This is the shell of a hollow robot joint, carrying gear, motor and the next link. Datum: the joint's axis (z, toward the cap) crosses the side port's axis (x).

- Gear: 110 mm pilot, seat at z = −21.5, twelve M4 on a 102 mm circle.
- Front bearing: 42 mm, z = −26.5 to −19.5; below it a 37 × 4 mm seal.
- Stator: 85 mm, bonded, z = −11.5 to 1.5.
- Bearing carrier: 107 mm, seat at z = 10, centred by an 85 mm spigot, 1.2 mm long, in the stator's bore; four M3 on a 49.5 mm radius at 45°, 135°, 225°, 315°.
- Port: face at x = 68.35, 90 mm spigot 2 mm long, twelve M4 on a 102 mm circle, one 6 mm key. An M3 screw plugs a hole in its wall, 4 mm behind the face, on the cap's side.
- The neighbouring links are 116 mm across.
- Cap: slanted rim, 20°, high at the port, z = 35 on the axis.
- Output flange: turns below the housing's shoulder at z = −57.5; the ring that closes the seam slides on a land 113.2 mm across and 1.4 mm long.
- Torque: 150 Nm in use, 274 in a forced stop.
- IP54, light.
- 6,000 a year.

At 6,000 a year die casting pays, and three straight cores, from cap end, gear end and port, form the whole inside. Only seats, threads, keyway and faces are machined. The seats of carrier, stator and front bearing are all bored from the cap end, so they share one axis. Powder coating protects the outside.

The barrel is 116 mm across with a 2.6 mm wall. Torsion alone asks little of it: 274 Nm / (2π × 56.7² × 2.6 mm³) = 5 MPa. The weak place is where the port's core breaks into the barrel. The stator's sleeve is braced by eight ribs, 2.5 mm thick, or 6 mm where they take the carrier's M3 threads. Six tie it to the wall; the two nearest the port end free in the port's opening, and brace it from the floor alone. The eight stand 45°, 105°, 135° and 165° to each side of the port, so that none ends on that cut edge. A 9 mm radius blends port and barrel outside.

A 7 mm floor carries the gear screws. In the port each M4 thread has its own rib, and a pad joins two of them round the keyway. The inner walls have at least 1° of draft.

CAD program (CadQuery, mm):

```python
"""Large housing."""

import math
import cadquery as cq

UPPER_OFFSET = 135.85  # upper tube beside axis 1
SLANT = 20  # of rim and cap, high at the port
PORT_EASE = 0.4  # the port is this much slimmer than the barrel
DRAFT, CAST_STOCK = 1.5, 0.5
LEAD = 0.4  # lead-in chamfers
SLIP = 0.015  # off the radius of a spigot
BOND = 0.025  # glue line
GAP = 0.5  # between what turns and what stands
PLATE = 4.2  # bright rim of an output flange
PLUG_SCREW = 4  # behind the port's face
PITCH = {3: 0.5, 4: 0.7}


class SEAM:
    sunk = 1.4  # both lands lie so deep


class KEY:
    side, long = 6, 10
    deep = 3.5  # in the port
    tight, corner, pad = 0.02, 2, 6.5


class ALIGN:
    play = 0.05


class PILLAR:
    long_stud, boss = 10, 6


class LARGE:
    """One column of the tables, with the levels that follow from it, from the output up to the cap."""
    r = 58  # housing
    out = 67.5  # origin to the output flange's face
    pair = UPPER_OFFSET  # origin to origin of two coupled modules
    blend = 9  # between barrel and port
    seam = 5.8  # groove of the flat ring; between its two lands a spanner reaches the coupling screws
    rim = 35  # slanted rim, on the axis
    m = 4  # thread of coupling and gear screws
    ring = 51  # their circle
    holes = 12
    wall, web, floor, rib = 2.6, 3.5, 7, 2.5
    ribs = (45, 105, 135, 165)  # to each side of the port; none ends on the wall where the port's core cuts into it
    sleeve, sleeve_top = 45.5, 10  # round the stator
    pilot, pilot_h = 45, 2  # coupling: spigot
    lands = (1.2, 1.4)  # seam: widths of the lands on flange and housing
    flange = 12  # output flange
    gear, gear_h, gear_phase = 55, 22, 0  # strain wave gear: fixed ring
    race = 45.5  # its crossed rollers
    spline_h = 12  # its rigid ring
    journal, bearing, bearing_h = 15, 21, 7  # motor shaft and its bearings
    seal, seal_h = 18.5, 4
    stator, stack, overhang, yoke = 42.5, 13, 5.5, 2.2  # frameless motor
    carrier = 53.5  # rear bearing carrier
    pillar, pillars = 49.5, (45, 135, 225, 315)

    port = pair - out
    end = -out + PLATE + seam  # the housing's shoulder at the seam
    land, land_z = r - SEAM.sunk, end - lands[1]
    spline_z = -out + flange
    seat = spline_z + spline_h + gear_h  # the gear's seat in the housing
    front = seat + 2 - bearing_h  # front bearing
    seal_z = front - GAP - seal_h
    stack_z = seat + web + 1 + overhang
    plug_z = r - PORT_EASE - 0.2  # spot face of the plug screw on the port


def tan(degrees):
    return math.tan(math.radians(degrees))


def broken(outline):
    """Corners (r, z) or (r, z, chamfer) of a closed outline, with the chamfers worked out."""
    points = []
    for i, (r, z, *edge) in enumerate(outline):
        for other in (outline[i - 1], outline[(i + 1) % len(outline)]) if edge else ():
            share = edge[0] / math.dist((r, z), other[:2])
            points.append((r + (other[0] - r) * share, z + (other[1] - z) * share))
        if not edge:
            points.append((r, z))
    return points


def turned(outline, at=cq.Plane.XY()):
    """Revolves a closed outline about the plane's normal."""
    half = cq.Workplane(cq.Plane(at.origin, at.xDir, at.yDir * -1))
    return half.polyline(broken(outline)).close().revolve(360, (0, 0, 0), (0, 1, 0))


def circle(r, angles):
    return [cq.Location((0, 0, 0), (0, 0, 1), a) * cq.Location((r, 0, 0)) for a in angles]


def drilled(places, d, deep):
    """Holes that go down from each place, against its z."""
    return places.circle(d / 2).extrude(-deep)


def tapped(places, d, deep):
    return drilled(places, d, deep).union(drilled(places, d - PITCH[d], deep + 3 * PITCH[d]))


def slanted(z, degrees):
    a = math.radians(degrees)
    return cq.Plane((0, 0, z), (math.cos(a), 0, math.sin(a)), (-math.sin(a), 0, math.cos(a)))


def port_face(m):
    """The face of the side port: z points out of it, x toward the cap."""
    return cq.Plane((m.port, 0, 0), (0, 0, 1), (1, 0, 0))


def keyway(m):
    """DIN 6885, 6 P9."""
    start = m.pilot - 2 * KEY.corner  # the keyway runs out into the recess
    return (
        cq.Workplane(port_face(m))
        .workplane(offset=-KEY.deep)
        .center(-(start + KEY.long), 0)
        .rect(2 * KEY.long, KEY.side - KEY.tight)
        .extrude(KEY.side + ALIGN.play)
        .edges("|X")
        .fillet(KEY.corner)
    )


def port_thread(m):
    return m.m + 5


def housing_skin(m, below=0):
    barrel = cq.Workplane("XY").cylinder(4 * m.r, m.r).rotate((0, 0, 0), (0, 0, 1), 180)
    port = (
        cq.Workplane("XY")
        .cylinder(m.port, m.r - PORT_EASE, centered=(True, True, False))
        .rotate((0, 0, 0), (0, 1, 0), 90)
    )
    above_rim = cq.Workplane(slanted(m.rim, SLANT)).rect(8 * m.r, 8 * m.r).extrude(4 * m.r)
    under_end = cq.Workplane("XY", origin=(0, 0, m.end - below)).rect(8 * m.r, 8 * m.r).extrude(-4 * m.r)
    return barrel.union(port).edges("%BSPLINE").fillet(m.blend).cut(above_rim).cut(under_end)


def motor_bore(m):
    """Turned from the cap's end: the carrier's seat, then the seats of stator, front bearing and seal."""
    return [(m.carrier + 0.4, m.sleeve_top), (m.stator + BOND, m.sleeve_top, LEAD), (m.stator + BOND, m.stack_z),
            (m.stator - m.yoke + 0.8, m.stack_z), (m.stator - m.yoke + 0.8, m.seat + m.web),
            (m.bearing + SLIP, m.seat + m.web, LEAD), (m.bearing + SLIP, m.front), (m.seal, m.front, LEAD), (m.seal, m.seal_z),
            (m.journal + 1, m.seal_z), (m.journal + 1, m.seal_z - 3)]


def gear_bore(m):
    """Turned from the output's end: the seam's shoulder and land, the gear's pilot and its seat."""
    return [(m.port + 1, m.end), (m.land, m.end), (m.land, m.land_z), (m.gear, m.land_z, LEAD), (m.gear, m.seat), (m.race - 2, m.seat)]


def motor_room(m, stock=0):
    """What the core from the cap's end forms: the ribbed room round the stator's sleeve."""
    floor, top, high = m.seat + m.floor, m.sleeve_top + stock, m.rim + m.r * tan(SLANT) + 2
    grow = (top - floor) * tan(DRAFT)
    room = turned([(0, high), (m.r - m.wall, high), (m.r - m.wall - (high - floor) * tan(1), floor, 0.7),
                   (m.sleeve + grow, floor, 0.7), (m.sleeve, top), (0, top)])
    ribs = (
        cq.Workplane("XY", origin=(0, 0, floor))
        .pushPoints(circle((m.sleeve + m.r) / 2, sorted({s * a % 360 for a in m.ribs for s in (1, -1)})))
        .rect(m.r - m.sleeve + 3, m.rib + 2 * grow)
        .extrude(top - floor, taper=DRAFT)
    )
    bosses = (  # wider where a pillar is screwed in
        cq.Workplane("XY", origin=(0, 0, floor))
        .pushPoints(circle((m.sleeve + m.r) / 2, m.pillars))
        .rect(m.r - m.sleeve + 3, PILLAR.boss + 2 * grow)
        .extrude(top - floor, taper=DRAFT)
    )
    low, wide = m.stack_z + m.stack, 11 / 2
    narrow = wide - (top + 1 - low) * tan(5)
    notch = (  # notch for the motor's leads
        cq.Workplane("YZ")
        .workplane(offset=m.stator - 4)
        .polyline([(-narrow, low), (narrow, low), (wide, top + 1), (-wide, top + 1)])
        .close()
        .extrude(m.sleeve - m.stator + 5.5)
    )
    return room.cut(ribs).cut(bosses).union(notch)


def gear_room(m):
    """What the core from the output's end forms: the gear's pocket, round the hub of the front bearing."""
    hub, tip, mouth = m.bearing + 2.5, m.seal_z - 1.5, m.end - 4
    return turned([(0, mouth), (m.gear - GAP, mouth), (m.gear - GAP - (m.seat - mouth) * tan(DRAFT), m.seat),
                   (m.race, m.seat), (m.race - GAP, m.seat + GAP),
                   (hub + (m.seat - tip) * tan(2 * DRAFT), m.seat + GAP), (hub, tip), (0, tip)])


def port_room(m):
    """What the core through the side port forms: a mouth with a rib for each screw."""
    mouth, long = m.r - PORT_EASE - m.wall, m.port + 2
    grow = long * tan(DRAFT)
    boss = m.m / 2 + 1.8 + grow
    room = turned([(0, 0), (mouth - grow, 0), (mouth, long), (0, long)], cq.Plane.YZ())
    ribs = (
        cq.Workplane("YZ")
        .polarArray(m.r, 180 / m.holes, 360, m.holes)
        .slot2D(2 * (m.r - m.pilot + 1 + grow), 2 * boss)
        .extrude(long, taper=DRAFT)
    )
    pad = (  # a pad for the keyway joins the two shortest ribs
        cq.Workplane("YZ")
        .center(0, -m.r)
        .rect(2 * m.ring * math.sin(math.radians(180 / m.holes)), 2 * (PORT_EASE + KEY.pad + grow))
        .extrude(long, taper=DRAFT)
    )
    floor = m.seat + m.floor + 1
    barrel = turned([(0, -m.out), (m.r, -m.out), (m.r, floor), (m.carrier + 0.25, floor), (m.carrier + 0.25, m.r), (0, m.r)],
                    cq.Plane((0, 0, 0), (-1, 0, 0), (0, 0, 1)))
    return room.cut(ribs).cut(pad).cut(barrel)


m = LARGE

motor, gear = motor_bore(m), gear_bore(m)
part = housing_skin(m, below=m.lands[1])
for room in (motor_room(m, CAST_STOCK), gear_room(m), port_room(m)):
    part = part.cut(room)
part = part.cut(turned([(0, m.sleeve_top + 1), (motor[0][0], m.sleeve_top + 1), *motor, (0, motor[-1][1])]))
part = part.cut(turned([(gear[-1][0], m.land_z - 1), (gear[0][0], m.land_z - 1), *gear]))
part = part.cut(turned([(0, 1), (m.pilot + 1 + LEAD, 1), (m.pilot, -LEAD), (m.pilot, -m.pilot_h - GAP), (0, -m.pilot_h - GAP)],
                       port_face(m)))

port_holes = cq.Workplane(port_face(m)).polarArray(m.ring, 180 / m.holes, 360, m.holes)
gear_holes = cq.Workplane("XY", origin=(0, 0, m.seat + m.floor + 1)).polarArray(m.ring, m.gear_phase, 360, m.holes)
pillars = cq.Workplane("XY", origin=(0, 0, m.sleeve_top)).pushPoints(circle(m.pillar, m.pillars))
part = part.cut(tapped(port_holes, m.m, port_thread(m)))
part = part.cut(drilled(gear_holes, m.m, m.floor + 1))
part = part.cut(tapped(pillars, 3, PILLAR.long_stud - 2))
part = part.cut(drilled(cq.Workplane("XY", origin=(m.port - PLUG_SCREW, 0, m.plug_z + 5)), 6, 5))
part = part.cut(drilled(cq.Workplane("XY", origin=(m.port - PLUG_SCREW, 0, m.plug_z)), 3, m.wall + 1))
part = part.cut(keyway(m))

result = part
```
